The winding of this induction rotor is a set of bars shorted at both ends; we want it cast in one go, 100,000 a year. Datum is the middle of the steel stack.

The stack is 24 mm across and runs from -6 to +6 mm. It has 13 closed slots, each 13.7 mm2, lying between radii of 5.3 and 11.4 mm. They are skewed by one slot pitch, 27.7 degrees, from end to end. The finished rotor turns in a 24.6 mm stator bore. Copper loops on the stator stand 2.4 mm out from each face, no nearer the axis than 12.5 mm. Spacers 6 mm across sit on the shaft against both faces of the stack. Fixed bearing covers begin 7.7 mm from each face at the rotor's nearest. The motor has two poles and gives 3.5 N mm near 2,500 rpm; resistance directly costs speed.

Skewed, closed slots can only be filled in place, so the cage is die-cast through the stack. A380 fills narrow bars well and is what ordinary casting shops run. It conducts poorly, so the end rings are made heavy.

In a two-pole rotor with 13 bars, a ring carries 1 / (2 sin(180/13)) = 2.1 times the current of a bar. Each ring is 6.5 mm high and about 7.6 mm wide on average: 50 mm2, or 3.6 bars. It still leaves 1.2 mm to the bearing covers. Even so, the rings add much resistance. Each bar's share of a ring is 3.7 mm long, so the two rings count for 2 x 2.1^2 x 3.7 / 50 = 0.65, against 12 / 13.7 = 0.88 for the bar itself: they add about 0.7 of the bars' resistance. The first motors must be run at 3.5 N mm; if they fall short of 2,500 rpm, the cage is to be cast in 99.7% aluminium, which more than halves its resistance.

At the stack the ring is 23.6 mm outside, clear of the copper loops, and 7 mm inside, 0.5 mm clear of the spacers all round. Both sides slope by 6 degrees, so the casting leaves the die freely, and the outer edges are rounded.

The model, in FreeCAD:

```python
"""Cage. Bars and end rings, cast through the skewed stack."""

import FreeCAD as App
import Part
from FreeCAD import Vector
from math import cos, radians, sin, tan

SHUT_OFF = 3
SHEET_T, SHEETS = 0.5, 24
STACK = SHEETS * SHEET_T
FACE = STACK / 2
BARS = 13
BAR_D = 3.2
BAR_R = 9.8
BAR_FOOT_R = 6
SKEW = 360 / BARS / SHEETS  # one bar pitch over the stack
END_RING_D, END_RING_BORE, END_RING_H = 23.6, 7, 6.5

ORIGIN, Z = Vector(0, 0, 0), Vector(0, 0, 1)


def lean(height, angle):
    return height * tan(radians(angle))


def bar_section():
    """A pear, whose flanks leave parallel teeth between the bars."""
    flank = radians(180 / BARS)
    foot_d = BAR_D - 2 * (BAR_R - BAR_FOOT_R) * sin(flank)
    head, foot = [
        [Vector(r - d / 2 * sin(flank), side * d / 2 * cos(flank), 0) for side in (1, -1)]
        for r, d in ((BAR_R, BAR_D), (BAR_FOOT_R, foot_d))
    ]
    outline = [
        Part.Arc(head[1], Vector(BAR_R + BAR_D / 2, 0, 0), head[0]),
        Part.LineSegment(head[0], foot[0]),
        Part.Arc(foot[0], Vector(BAR_FOOT_R - foot_d / 2, 0, 0), foot[1]),
        Part.LineSegment(foot[1], head[1]),
    ]
    return Part.Face(Part.Wire([curve.toShape() for curve in outline]))


in_one_sheet = bar_section().extrude(Vector(0, 0, SHEET_T)).translated(Vector(0, 0, -FACE))
steps = [
    in_one_sheet.rotated(ORIGIN, Z, k * SKEW).translated(Vector(0, 0, k * SHEET_T))
    for k in range(SHEETS)
]
bar = steps[0].multiFuse(steps[1:])

top, slope = FACE + END_RING_H, lean(END_RING_H, 2 * SHUT_OFF)
base = Vector(0, 0, FACE)
ring = Part.makeCone(END_RING_D / 2, END_RING_D / 2 - slope, END_RING_H, base).cut(
    Part.makeCone(END_RING_BORE / 2, END_RING_BORE / 2 + slope, END_RING_H, base)
)
rims = [edge for edge in ring.Edges if edge.CenterOfMass.z > top - 0.01]
ring = ring.makeFillet(0.5, rims)

bars = [bar.rotated(ORIGIN, Z, i * 360 / BARS) for i in range(BARS)]
cage = ring.multiFuse([ring.mirror(ORIGIN, Z)] + bars)

result = cage
Part.show(result)
```
